On the end of a small ball screw in a robot thumb, a gear takes 65 N mm at peak from a 21-tooth pinion of module 0.4, whose axis is 8.4 mm away; 400 are needed a year. The screw's end is 2.0 mm thick and 2.4 mm long, up to a bearing whose inner ring is 4.9 mm across and whose outer ring must not be touched. The gear alone keeps the screw from being drawn out through that bearing when the drive pulls, with up to 280 N. The housing's face lies 0.7 mm before the bearing, with a hole of 5.8 mm round the screw, and the pair runs greased, slowly and in both directions.

At 8.4 mm between axes and module 0.4, a 21-tooth pinion leaves 21 teeth for the gear: a ratio of one, and 9.2 mm over the tips. The teeth are 1.4 mm wide, which keeps them 0.3 mm off the housing.

The peak torque makes 65 / 4.2 = 15.5 N on a tooth, and about 85 MPa at its root. Free-cutting brass bears that, and it turns and hobs quickly. Each tooth is 0.04 mm thinner than nominal, so the pair can't bind when the axes stand a little close.

A hub of 4.0 mm carries on through the housing's hole to the bearing. It lengthens the grip on the screw from 1.4 to 2.4 mm, and it rests on the inner ring only. The bore is reamed to 1.98 mm and pressed on, which needs no key or screw on a 2 mm shaft. But the press alone has little to spare: the pull of 280 N and the torque's 65 N at the shaft's surface make 287 N together, and with some 200 MPa in the bore, where the brass yields, and a friction of 0.1 it holds about 300 N. So a film of retaining compound goes into the bore before pressing; at 15 MPa it adds over 200 N, and the shaft pushes any excess away from the bearing.

The model, in CadQuery:

```python
"""Gear."""

import math
import cadquery as cq

PIN_PRESS = 1.98  # reamed hole that grips the screw's 2 mm end
GEAR_MODULE, GEAR_W, GEAR_HUB_D, GEAR_BACKLASH = 0.4, 1.4, 4.0, 0.04
EVEN_PAIR = (21, 21)
CASE_SHOULDER = 2.4


def polar(length, angle):
    return length * math.cos(math.radians(angle)), length * math.sin(math.radians(angle))


def tip_radius(teeth):
    return GEAR_MODULE * (teeth / 2 + 1)


teeth = EVEN_PAIR[1]

pitch_r = GEAR_MODULE * teeth / 2
base_r, root_r, tip_r = pitch_r * math.cos(math.radians(20)), pitch_r - 1.25 * GEAR_MODULE, tip_radius(teeth)


def flank(r):
    """Half the angle that a tooth spans at radius r."""
    pressure = math.acos(min(base_r / r, 1))
    return math.degrees(
        (math.pi * GEAR_MODULE / 2 - GEAR_BACKLASH) / (2 * pitch_r)
        + math.tan(math.radians(20)) - math.radians(20)
        - math.tan(pressure) + pressure
    )


profile = cq.Workplane("XY").moveTo(*polar(root_r, flank(base_r) - 360 / teeth))
for k in range(teeth):
    at = 360 * k / teeth
    up, down = ([polar(r, at + side * flank(r)) for r in (base_r, pitch_r, tip_r)] for side in (-1, 1))
    profile = (
        profile.lineTo(*polar(root_r, at - flank(base_r)))
        .lineTo(*up[0])
        .threePointArc(up[1], up[2])
        .lineTo(*down[2])
        .threePointArc(down[1], down[0])
        .lineTo(*polar(root_r, at + flank(base_r)))
    )

hub = cq.Workplane("XY", origin=(0, 0, GEAR_W)).circle(GEAR_HUB_D / 2).extrude(CASE_SHOULDER - GEAR_W)

result = (
    profile.close()
    .extrude(GEAR_W)
    .union(hub)
    .faces(">Z")
    .workplane(origin=(0, 0, 0))
    .hole(PIN_PRESS)
)
```
